A suction frame for sheet metal has two parallel beams of 40 mm slotted profile, with their centre lines 200 mm apart. Bars across them carry the suction cups. Design one bar that serves all four rows.

From the bar's middle, the beams lie at ±100 mm and take M8 screws into slot nuts. Cups hang on spring plungers with M16 threads, each clamped by a nut 24 mm across flats. The outer rows have cups at −150, 0 and 150 mm, the inner rows only at ±150.

Each cup pulls with 150 N at most, and drags sideways with up to 105 N at 155 mm from the bar. Operators handle the frame, so no sharp edges. 1,200 bars a year.

All four bars get the same three 17.5 mm plunger holes; the inner rows leave the middle one empty. That makes one part of 1,200 a year instead of two.

The bar is 40 mm wide, like the beams, and 344 mm long, which leaves 13 mm of metal beyond each outer hole. The plunger's nut fits within the width.

Sideways drag is the larger load: 105 N × 155 mm = 16 N m. The cup's pull, 50 mm outside the beam screw, adds 7.5 N m. At the 9 mm screw hole the section is 31 × 9.53 mm, and the stress about 50 MPa. 5052-H32 yields at nearly four times that, so the bar also stands some knocks.

A flat outline with round holes suits the laser. The edges are then broken on the mill, because the bar is too long for our tumbler.

CAD program (build123d, mm):

```python
"""Cross bar."""

from build123d import *

CLEAR = {3: 3.4, 4: 4.5, 5: 5.5, 6: 6.6, 8: 9, 10: 11, 12: 13.5, 16: 17.5, 20: 22, 24: 26}
BEAM = 40
BEAM_X = 100
CUP_PITCH = (150, 300)
BAR_T = 9.53


def oblong(w, h, r):
    with BuildSketch() as outline:
        RectangleRounded(w, h, r)
    return outline.sketch


def plate(outline, thickness, *holes):
    """A flat piece; holes: (diameter, spots)."""
    with BuildPart() as flat:
        with BuildSketch():
            add(outline)
            for d, spots in holes:
                with Locations(*spots):
                    Circle(d / 2, mode=Mode.SUBTRACT)
        extrude(amount=thickness)
    return flat.part


result = plate(oblong(2 * CUP_PITCH[0] + BEAM + 4, BEAM, 6), BAR_T, (CLEAR[16], [(k * CUP_PITCH[0], 0) for k in (-1, 0, 1)]), (CLEAR[8], [(-BEAM_X, 0), (BEAM_X, 0)]))
```
